We need the spinning element that breaks spray liquid into fine droplets at the end of a motor head. Four go on each drone, 800 a year, and operators will replace them as they wear.

Datum is the end of the motor's spindle. The spindle is 6 mm in diameter, with a flat 2.4 mm from the axis over its last 5 mm, and an M3 thread 8 mm deep in its end. Behind it, 5 mm from the datum, lies the head's flat face, 66 mm across. Liquid leaves that face through a 5 mm hole, 9 mm off the axis.

Speed is 16,000 rpm and torque up to 0.18 N m. When the head is stowed, an arm tube passes 58 mm from the axis. The liquids are crop chemicals.

Liquid arriving near the axis must be brought up to rim speed and leave evenly. I choose a 72 mm disc, whose rim runs at 60 m/s. On the side facing the head, 24 ribs, 1.3 mm wide and 2 mm high, run from 15 to 35 mm radius and carry the liquid round. They clear the head by 3 mm.

The disc is 2.5 mm thick and sits on the spindle's end. A 10 mm hub reaches 3 mm back over the flat with a D-shaped bore, which takes the torque. One M3 screw through the centre holds it, so changing it takes one key.

Acetal resists many crop chemicals. Spinning stress is about 4 MPa at the bore, far below its strength. With 800 a year plus spares, an injection mould pays, and it repeats the balance from disc to disc.

The part in build123d (millimetres):

```python
"""Atomizer disc."""

from build123d import *

CUT = Mode.SUBTRACT
CLEAR = {3: 3.4, 4: 4.5, 5: 5.5, 6: 6.6, 8: 9}
SPINDLE_D = 6
SPINDLE_FLAT = 2.4
SPRAY_DISC_D = 72
SPRAY_DISC_T = 2.5
SPRAY_RIBS = 24


def barrel(d, z0, z1, places=((0, 0),), mode=Mode.ADD):
    with Locations(*places), Locations((0, 0, (z0 + z1) / 2)):
        Cylinder(d / 2, abs(z1 - z0), mode=mode)


with BuildPart() as disc:
    barrel(SPINDLE_D + 4, -3, 0)
    with BuildSketch():
        Circle(SPINDLE_D / 2 + 0.05)
        with Locations((SPINDLE_FLAT + 0.05, 0)):
            Rectangle(SPINDLE_D, SPINDLE_D, align=(Align.MIN, Align.CENTER), mode=CUT)
    extrude(amount=-3, mode=CUT)
    barrel(SPRAY_DISC_D, 0, SPRAY_DISC_T)
    with Locations((0, 0, -1)), PolarLocations(SPRAY_DISC_D / 2 - 11, SPRAY_RIBS):
        Box(20, 1.3, 2)
    barrel(CLEAR[3], 0, SPRAY_DISC_T, mode=CUT)

result = disc.part
```
